This is the left side of a 165 kg wafer-drying tower. Heights are from the ground, depths from the front face at its foot, widths from the tower's middle.

- Floor and two chamber shelves, 19.05 mm thick: tops at 125, 448 and 979.8 mm. Head shelf, controller shelf and top, 12.7 mm thick: tops at 1,558.2, 1,674.2 and 1,803.6 mm. All end 225.3 mm out.
- Kerbs and screw blocks meet the inner face 222.3 mm out.
- Front panels, 19.05 mm thick and 235 mm out, stand upright to 480 mm, lean back 10 degrees to 1,543.6, then stand upright.
- The rear hood begins 702 mm deep.
- The floor runs from 45.5 to 700 mm deep. The tower stands on feet under it, which are bolted to the ground.
- Four ribbon clamps inside, each on two M3 screws 10 mm apart in height, around (depth, height) 555, 860; 555, 1,120; 555, 1,380; 647, 1,390.

Someone may push with 250 N at 1.5 m, or steady the rolling tower by hand. Dilute acid drips outside. Leave 60 mm free underneath. 150 a year.

Acid drops rule out anything that rusts, and 150 flat pieces a year suit a router, so this is 12.7 mm polypropylene sheet.

The front edge runs 19.05 mm behind the panels' faces and follows their two bends, so the panels lie on it. The rear edge stops at 700 mm, 2 mm short of the hood.

Five grooves and an open rebate at the top, all 3 mm deep, hold the floor, shelves and top in place while they are welded. Each groove is 0.9 mm higher than its sheet's nominal thickness: extruded sheet can be some 3% thicker, 0.6 mm on the 19.05 mm floor, and would not enter with only 0.3 mm of play. For welding, each sheet is pressed against its groove's lower side, so a thick one has its top at most 0.6 mm high. The designers of the right wall, and of the divider at the controller shelf's other end, are asked for the same 0.9 mm.

Half the weight is 809 N, and the push adds 375 N m / 0.445 m = 843 N. The feet stand under the floor, so all this leaves the wall at the floor's groove. Even without the welds, the groove's 3 mm roof would press on 654.5 mm of floor with only 0.84 MPa.

Sway bends the wall harder. With no help from the panels, each wall takes 125 N of the push, and between the upper chamber shelf and the head shelf, 566 mm apart, that makes 125 N x 0.566 m / 2 = 35.4 N m. On the 493 x 9.7 mm left behind the head shelf's groove, it is 4.6 MPa, well under the 30 MPa or so at which polypropylene yields.

The clamps' M3 threads are blind, 7 mm deep, so acid cannot creep in along the screws. A 110 x 30 mm slot takes a hand, and the outer edges are rounded to 1.5 mm. So is the slot's inner rim, on which the fingers pull: left square, it would dig into them.

The model, in FreeCAD:

```python
"""Left wall. It also carries the controller shelf and the ribbon clamps.

The wall lies flat: x is the depth, y the height, and z = 0 the inner face, 222.3 mm out.
In the finished wall z grows toward the tower's middle; side_wall draws its mirror image, in which z grows outward.
The tower's own points, such as BROW and CHAMBERS, have the depth in y and the height in z.
"""

import math
import FreeCAD as App
import Part
from FreeCAD import Vector

Z = Vector(0, 0, 1)


def polar(radius, angle):
    return radius * math.cos(math.radians(angle)), radius * math.sin(math.radians(angle))


def both_sides(*points):
    return [(side * x, y) for x, y in points for side in (-1, 1)]


WALL, PANEL, THIN = 12.7, 19.05, 6.35  # polypropylene sheet
PITCH = {3: 0.5, 4: 0.7, 5: 0.8, 6: 1, 8: 1.25, 12: 1.75}
SKIRT = 60
KNEE = 480
BAY = 540
HEAD = 260
TILT = 10
SIDE_BACK = 700
EDGE = 1.5
DADO, DADO_PLAY = 3, 0.9  # floor, shelves and top stand in grooves while they are welded; extruded sheet can be 3% too thick
COS, SIN = polar(1, TILT)
UP = Vector(0, SIN, COS)  # along the leaning front
BROW = Vector(0, 0, KNEE) + UP * (2 * BAY)
TOP = BROW.z + HEAD
HAND_SLOT, HAND_SLOT_AT = (110, 30), (350, 380)
FLOOR_Z = 106
FLOOR_TOP = FLOOR_Z + PANEL
AXIS_UP = 262
CHAMBERS = [Vector(0, 0, KNEE) + UP * (BAY * k + AXIS_UP) for k in range(2)]
AXIS_HEIGHT = 290  # over the shelf
MODULES = [chamber - Z * AXIS_HEIGHT for chamber in CHAMBERS]
CASE_H = 84
CONTROL_UP = (63, 179)
CONTROLLERS = [BROW.z + up - CASE_H / 2 for up in CONTROL_UP]
HEAD_FRONT = BROW.y + PANEL
HEAD_SHELF_TOP, CONTROL_SHELF_TOP = (height - THIN for height in CONTROLLERS)
RIBBON_Y = (522, 614)
RIBBON_CLAMPS = [[(y, z) for z in heights] for y, heights in zip(RIBBON_Y, ((1380, 1120, 860), (1390,)))]
CLAMP_SCREWS = both_sides((5, -33))


def outline(corners):
    """A face through corners (x, y)."""
    points = [Vector(x, y, 0) for x, y in corners]
    return Part.Face(Part.makePolygon(points + points[:1]))


def slot(size, at):
    length, width = size
    x, y = at
    r = width / 2
    c = length / 2 - r
    return Part.Face(Part.Wire([
        Part.LineSegment(Vector(x - c, y - r, 0), Vector(x + c, y - r, 0)).toShape(),
        Part.Arc(Vector(x + c, y - r, 0), Vector(x + c + r, y, 0), Vector(x + c, y + r, 0)).toShape(),
        Part.LineSegment(Vector(x + c, y + r, 0), Vector(x - c, y + r, 0)).toShape(),
        Part.Arc(Vector(x - c, y + r, 0), Vector(x - c - r, y, 0), Vector(x - c, y - r, 0)).toShape(),
    ]))


def block(xs, ys, zs):
    size = [abs(b - a) for a, b in (xs, ys, zs)]
    return Part.makeBox(*size, Vector(min(xs), min(ys), min(zs)))


def drill(part, diameter, points, along, depth):
    for point in points:
        part = part.cut(Part.makeCylinder(diameter / 2, depth, point, along))
    return part


def tap(part, diameter, points, along, depth):
    """Blind tapped holes, their core drilled three pitches further."""
    pitch = PITCH[diameter]
    part = drill(part, diameter, points, along, depth)
    return drill(part, round(diameter - pitch, 1), points, along, depth + 3 * pitch)


def ease(part):
    """Rounds the edges of the top face, and the hand slot's rim on the inner one."""
    grip = Vector(*HAND_SLOT_AT, 0)
    rim = [e for e in part.Edges if abs(e.CenterOfMass.z) < 1e-4 and (e.CenterOfMass - grip).Length < HAND_SLOT[0] / 2]
    return part.makeFillet(EDGE, [e for e in part.Edges if abs(e.CenterOfMass.z - WALL) < 1e-4] + rim)


def side_wall(*shelves):
    """Its inner face is at z = 0, grooved for the floor, chamber shelves, head shelf and top, and for further shelves whose tops are given."""
    mitre = PANEL * math.tan(math.radians(TILT / 2))
    thick, thin = [FLOOR_TOP, *(module.z for module in MODULES)], [HEAD_SHELF_TOP, TOP, *shelves]
    part = outline([(PANEL, SKIRT), (SIDE_BACK, SKIRT), (SIDE_BACK, TOP), (HEAD_FRONT, TOP), (HEAD_FRONT, BROW.z - mitre), (PANEL, KNEE - mitre)]).extrude(Z * WALL)
    part = part.cut(slot(HAND_SLOT, HAND_SLOT_AT).extrude(Z * WALL))
    part = ease(part)
    for under, top in [(top - PANEL, top) for top in thick] + [(top - WALL, top) for top in thin]:
        part = part.cut(block((0, SIDE_BACK), (under, top + DADO_PLAY), (0, DADO)))
    return part


part = side_wall(CONTROL_SHELF_TOP).mirror(Vector(0, 0, 0), Z)
part = tap(part, 3, [Vector(y - across, z + up, 0) for y, z in sum(RIBBON_CLAMPS, []) for up, across in CLAMP_SCREWS], Z * -1, 7)

result = part
Part.show(result)
```
